The side walls of our rover's body are 2 mm aluminium panels, 773 mm long and 243 mm high, and they drum and give when someone leans on them. I want an upright behind the panel at two places on each wall.

Measure from the middle of the panel's height. Frame bars cover the panel's inside from 110 mm upward and from 110 mm downward, so the piece must fit between them. The panel has 3.4 mm holes on the upright's centre line at 0 and ±103 mm, for M3 screws from outside. Keep within 30 mm of width and 15 mm of depth, because cables pass behind. Take a hand's push of 100 N at mid-height. It is dry and dusty inside. Eight a year.

A flat bar does this job: 6061-T6, 20 × 5 mm, sawn to 219 mm. That leaves 1 mm in all between the frame bars, so the bar reaches almost the full free height and only a narrow strip of sheet is left to flex.

Three M3 threads go right through it, at 0 and ±103 mm. The 5 mm thickness gives ten turns of thread, so no loose nuts are needed behind the panel.

With 100 N in the middle of a 206 mm span, bending is 5.2 N m. At the centre hole 17 × 5 mm remains, which gives 73 MPa and about 1.3 mm of deflection, even if the panel helps only at the end screws. A folded sheet angle would be stiffer, but it would need a bend and pressed-in nuts for eight pieces a year.

The model, in build123d:

```python
"""Wall stiffener."""

import math
from build123d import *

BODY_H = 260
BAR_LEG = 20
STIFFENER, STIFFENER_HOLES = (20, BODY_H - 2 * BAR_LEG - 1, 5), [(0, -103), (0, 0), (0, 103)]
HIGH = (Align.CENTER, Align.CENTER, Align.MAX)


def outline(points):
    """A closed outline as (start, end, centre or None) segments. A point's third value is a chamfer, or a fillet if negative."""
    corners = []
    for before, (x, y, *size), after in zip(points[-1:] + points, points, points[1:] + points[:1]):
        here = Vector(x, y)
        a, b = ((Vector(*other[:2]) - here).normalized() for other in (before, after))
        half = math.radians(a.get_angle(b)) / 2
        if size and size[0] < 0:
            run = -size[0] / math.tan(half)
            corners.append((here + a * run, here + b * run, here + (a + b).normalized() * (-size[0] / math.sin(half))))
        else:
            corners.append((here + a * sum(size), here + b * sum(size), None))
    segments = [s for c, nxt in zip(corners, corners[1:] + corners[:1]) for s in (c, (c[1], nxt[0], None))]
    return [tuple(None if p is None else (p.X, p.Y) for p in s) for s in segments if (s[0] - s[1]).length > 1e-6]


def rounded(points):
    """An outline whose points carry a corner radius."""
    return outline([(x, y, *(-r for r in radius)) for x, y, *radius in points])


def oblong(x0, x1, y0, y1, radius=0):
    """A rectangle with round corners."""
    return rounded([(x, y, radius) for x, y in ((x0, y0), (x1, y0), (x1, y1), (x0, y1))])


def centred(length, width, radius=0):
    return oblong(-length / 2, length / 2, -width / 2, width / 2, radius)


def sketch(segments, plane=Plane.XY):
    with BuildSketch(plane) as s:
        with BuildLine():
            for start, end, centre in segments:
                if centre:
                    c, r = Vector(centre), math.dist(start, centre)
                    ThreePointArc(start, c + (Vector(start) + Vector(end) - c * 2).normalized() * r, end)
                else:
                    Line(start, end)
        make_face()
    return s.sketch


def face(axis, at, way):
    """The plane of a face that looks along +axis or -axis, with its two other coordinates in the order x, y, z."""
    def place(u, v):
        spot, normal = {"x": ((at, u, v), (way, 0, 0)), "y": ((u, at, v), (0, way, 0)), "z": ((u, v, at), (0, 0, way))}[axis]
        return Plane(origin=spot, z_dir=normal).location
    return place


def holes(on, points, d, depth):
    with Locations(*(on(*p) for p in points)):
        Cylinder(d / 2, depth, align=HIGH, mode=Mode.SUBTRACT)


edge = centred(*STIFFENER[:2])
thickness = STIFFENER[2]
cuts = [(3, STIFFENER_HOLES)]

with BuildPart() as p:
    extrude(sketch(edge), thickness, dir=(0, 0, 1))
    for d, points in cuts:
        holes(face("z", thickness, 1), points, d, thickness)

result = p.part
```
